This part is the SFF-8482 plug body of a server disk drive, holding 22 contacts at 1.27 mm pitch, 7 at 0.8 mm and two service pins, which are soldered to the circuit board with the body in place. From the drive's front face, bottom face and centre line, with left and right as seen from behind and the bottom face down, the plug's tongue (33.39 x 1.23 mm) is centred 20.68 mm to the right and 3.5 mm up; the board lies 1.3 to 2.3 mm up, its front edge 8.4 mm back and running from 40.2 left to 45.2 right. M2 screws pass through the board at 36 left, 16 back and at 41.3 right, 12.2 back, into base bosses 4.1 mm up. The base's end wall lies 9 mm up, and its deck, which starts 9.8 mm back, 5.5 mm up. Drives are plugged in live by a lever, so the push must reach the screws and not the solder; make 2,000,000 a year.

The body goes through soldering with its contacts, so it needs a plastic that keeps its shape in that heat: PPS with 40% glass. It is moulded round all 31 contacts, which fixes their pitch without later pressing.

The mouth, tongue, key and guide slots follow the standard. The guide slots run back to 7 mm and have bevelled entries; the tongue has a 0.3 mm lead-in.

To carry the plugging force, two shelves 1.8 mm thick reach over the board at its screws. They fill the space between board and base bosses, so each screw clamps board, shelf and base together. Side arms run along the board's edges with 0.2 mm of play, and a small tab reaches under its front edge.

The body is 90.6 mm wide, and solid plastic would sink and warp. Five bays open to the front and three cores above the mouth thin it out. The bays' corners are rounded to 0.5 mm against cracks. A slide forms the mouth and the bays.

The part in CadQuery (millimetres):

```python
"""Connector housing.

The drive lies on its cover here: z runs from the cover to the drive's bottom face at 25.8, so 'over' and 'under' are
the reverse of the brief's. x runs to the brief's right, and y back from the front face. At the end the part is moved,
so that x = 0 and z = 0 lie in the middle of the tongue.
"""

import cadquery as cq

HEIGHT = 25.8
SCREW_HOLE = 2.2  # clears M2
DECK_Z = 20.3
BOARD_Z = 23.5
BOARD_T = 1
BOARD_OUTLINE = [(-40.2, 8.4), (45.2, 8.4), (45.2, 17.8), (47, 17.8), (47, 67.5), (39.7, 67.5), (39.7, 61.5), (29.5, 61.5), (14.3, 68),
                 (-8.3, 68), (-29, 76.5), (-38.6, 76.5), (-38.6, 71), (-47, 71), (-47, 18.2), (-40.2, 18.2)]
PLUG_SCREWS, SHELF_Z = [(-36, 16), (41.3, 12.2)], 21.7
PLUG_X, PLUG_Z, TONGUE_W, TONGUE_T, TONGUE_Y = 20.68, HEIGHT - 3.5, 33.39, 1.23, (0.5, 4.9)
MOUTH_W, MOUTH_R, GUIDE_W, GUIDE_Z, GUIDE_BEVEL, PITCH, FINE_PITCH = 37.2, 1, 41.13, (21.8, 24.5), 0.45, 1.27, 0.8
GUIDE_END_Y = 7  # the socket's guide posts stand 1.9 ahead of its face
CONTACT_X = {f"S{n}": PLUG_X + (n - 13.5) * PITCH for n in range(1, 8)} | {f"P{n}": PLUG_X + (n - 2.5) * PITCH for n in range(1, 16)}
FIRST_MATE = ("S1", "S4", "S7", "S8", "S11", "S14", "P3", "P4", "P5", "P6", "P7", "P10", "P12", "P13")
KEY_X = (CONTACT_X["S7"] + CONTACT_X["P1"]) / 2
FINE_X = {f"S{n}": KEY_X + (11 - n) * FINE_PITCH for n in range(8, 15)}  # second port, under the key
SERVICE_X = (-20, -17.5)
HOUSING_X, HOUSING_Y, HOUSING_Z, ARM_END_Y, MOUTH_Z = (-43, 47.6), (0.3, 8.2), (17.1, 25.4), 17.2, 20
TAB, TAB_Z = (-6.3, -2, 6.2, 10.8), BOARD_Z + BOARD_T + 0.2
BAY_R, BAY_FLOOR_R = 0.5, 0.4  # all bays have corners of half the wall, against cracks
BAY_Z, BAYS = (18, 24.5), [(-42.1, -31.9, 7.2), (-30.9, -25.3, 7.2), (-24.1, -12.2, 6.2)]
# Contacts: tip, width, thickness, height
LONG_CONTACT = (0.9, 0.84, 0.4, PLUG_Z + 0.45)
SHORT_CONTACT = (1.4, *LONG_CONTACT[1:])
FINE_EARTH = (LONG_CONTACT[0], 0.45, 0.2, PLUG_Z - 0.54)
FINE_CONTACT = (SHORT_CONTACT[0], *FINE_EARTH[1:])
SERVICE_PIN = (0.9, 0.5, 0.5, 20)
JOG_Y, TAIL_W = 8.3, 0.5


def polygon(points, radius=0):
    outline = cq.Sketch().face(cq.Wire.makePolygon(points, close=True))
    return outline.vertices().fillet(radius) if radius else outline


def rectangle(x0, x1, y0, y1, radius=0):
    return polygon([(x0, y0), (x1, y0), (x1, y1), (x0, y1)], radius)


def prism(outline, z0, z1, taper=0):
    """An outline at z0 drawn to z1. It narrows by the taper."""
    return cq.Workplane("XY", origin=(0, 0, z0)).placeSketch(outline).extrude(z1 - z0, taper=taper)


def pocket(outline, y, taper=0.6):
    """An outline in (x, z) on the housing's front, drawn back to y. It narrows by the taper."""
    front = cq.Workplane("XZ", origin=(0, HOUSING_Y[0], 0))
    return front.placeSketch(outline).extrude(HOUSING_Y[0] - y, taper=taper)


def contact_outline(kind, end=JOG_Y):
    tip, blade, tail = kind[0], kind[1] / 2, min(kind[1], TAIL_W) / 2
    half = [(blade - 0.12, tip), (blade, tip + 0.3), *([(blade, 6.2), (tail, 6.6)] if blade > tail else []), (tail, end)]
    return half + [(-x, y) for x, y in half[::-1]]


CONTACT_PLACES = {
    LONG_CONTACT: [x for name, x in CONTACT_X.items() if name in FIRST_MATE],
    SHORT_CONTACT: [x for name, x in CONTACT_X.items() if name not in FIRST_MATE],
    FINE_EARTH: [x for name, x in FINE_X.items() if name in FIRST_MATE],
    FINE_CONTACT: [x for name, x in FINE_X.items() if name not in FIRST_MATE],
    SERVICE_PIN: SERVICE_X,
}


def housing_openings():
    """What opens to the front: the plug's mouth, its two guide slots with their bevels, and five bays."""
    low, high = BAY_Z
    m0, m1, g0, g1 = PLUG_X - MOUTH_W / 2, PLUG_X + MOUTH_W / 2, PLUG_X - GUIDE_W / 2, PLUG_X + GUIDE_W / 2
    plan = polygon([(m0 - 0.1, -3), (m1 + 0.1, -3), (m1 - 0.05, TONGUE_Y[1]), (m0 + 0.05, TONGUE_Y[1])], MOUTH_R)
    mouth = prism(plan, low, HEIGHT).intersect(pocket(rectangle(g0, g1, MOUTH_Z, HEIGHT), HOUSING_Y[1]))
    guides = [(g0, m0 + MOUTH_R), (m1 - MOUTH_R, g1)]
    bevel = pocket(
        rectangle(g0 - GUIDE_BEVEL, g1 + GUIDE_BEVEL, GUIDE_Z[0] - GUIDE_BEVEL, GUIDE_Z[1] + GUIDE_BEVEL), HOUSING_Y[0] + 1, taper=30
    )
    left = [(-11.3, low), (m0 + 0.5, low), (m0 + 0.5, 19.1), (m0 - 0.9, 19.1), (m0 - 0.9, 20.9), (g0 - 0.9, 20.9), (g0 - 0.9, high), (-11.3, high)]
    right = [(m1 + 0.9, low), (46.7, low), (46.7, high), (g1 + 0.9, high), (g1 + 0.9, 20.9), (m1 + 0.9, 20.9)]
    bays = [(polygon(left, BAY_R), 6.6), (polygon(right, BAY_R), 7.2)] + [(rectangle(x0, x1, low, high, BAY_R), y) for x0, x1, y in BAYS]
    return [mouth, bevel, *[pocket(shape, y).faces(">Y").edges().fillet(BAY_FLOOR_R) for shape, y in bays],
            *[pocket(rectangle(*x, *GUIDE_Z), GUIDE_END_Y) for x in guides]]


(x0, x1), (y0, y1), (z0, z1) = HOUSING_X, HOUSING_Y, HOUSING_Z
(left, _), (right, _) = BOARD_OUTLINE[:2]
body = [(x0, 0), (x1, 0), (x1, y1), (38, y1), (38, y1 - 0.4), (-2, y1 - 0.4), (-2, y1), (x0, y1)]

# Body, drafted from the parting at the board's underside to z0 and straight from the parting to z1; the arms are straight
housing = (
    prism(rectangle(x0, x1, 0, y1 - 0.4), BOARD_Z, z0, 0.6)
    .union(prism(rectangle(x0, -2, 0, y1), BOARD_Z, z0, 0.6))
    .union(prism(rectangle(38, x1, 0, y1), BOARD_Z, z0, 0.6))
    .union(prism(polygon(body), BOARD_Z, z1))
    .union(prism(rectangle(x0, left - 0.2, y1 - 1, ARM_END_Y), DECK_Z + 0.4, z1))
    .union(prism(rectangle(right + 0.2, x1, y1 - 1, ARM_END_Y), DECK_Z + 0.4, z1))
    .cut(cq.Workplane("XZ", origin=(0, y0, 0)).rect(200, 200).extrude(1))
)

# Tab over the board, and shelves under its two screws
housing = (
    housing.union(prism(rectangle(*TAB, 1), TAB_Z, z1))
    .union(prism(rectangle(x0, PLUG_SCREWS[0][0] + 3, y1 - 1, PLUG_SCREWS[0][1] + 2.6, 0.5), SHELF_Z, BOARD_Z))
    .union(prism(rectangle(38.3, x1, y1 - 1, PLUG_SCREWS[1][1] + 3, 0.5), SHELF_Z, BOARD_Z))
    .cut(cq.Workplane("XY", origin=(0, 0, z0)).pushPoints(PLUG_SCREWS).circle(SCREW_HOLE / 2).extrude(z1 - z0))
)

for opening in housing_openings():
    housing = housing.cut(opening)

# Tongue with its lead-in, key and latch bars
tongue = prism(rectangle(PLUG_X - TONGUE_W / 2, PLUG_X + TONGUE_W / 2, TONGUE_Y[0], TONGUE_Y[1] + 1), PLUG_Z - TONGUE_T / 2, PLUG_Z + TONGUE_T / 2)
key = prism(rectangle(KEY_X - 2.2, KEY_X + 2.2, TONGUE_Y[0], TONGUE_Y[1] + 1), PLUG_Z, PLUG_Z + 1.7)
housing = housing.union(tongue.union(key).faces("<Y").edges().chamfer(0.3))
for x in (8.8, 27.7):
    housing = housing.union(prism(rectangle(x - 4.5, x + 4.5, y0 + 0.3, TONGUE_Y[1] + 1), MOUTH_Z - 0.2, MOUTH_Z + 0.5))

# Cores under the mouth
for x in (9, 20.7, 32.4):
    core = prism(rectangle(x - 5.3, x + 5.3, 1.4, 6.5, BAY_R), z0, MOUTH_Z - 1.1, 1)
    housing = housing.cut(core.faces(">Z").edges().fillet(BAY_FLOOR_R))

# Slots for the contacts' blades
for kind, places in CONTACT_PLACES.items():
    tip, width, t, z = kind
    blade = polygon(contact_outline(kind))
    blades = (
        cq.Workplane("XY", origin=(0, 0, z - t / 2))
        .placeSketch(*[blade.moved(cq.Location(cq.Vector(x, 0, 0))) for x in places])
        .extrude(t)
    )
    housing = housing.cut(blades)

result = housing.translate((-PLUG_X, 0, -PLUG_Z))
```
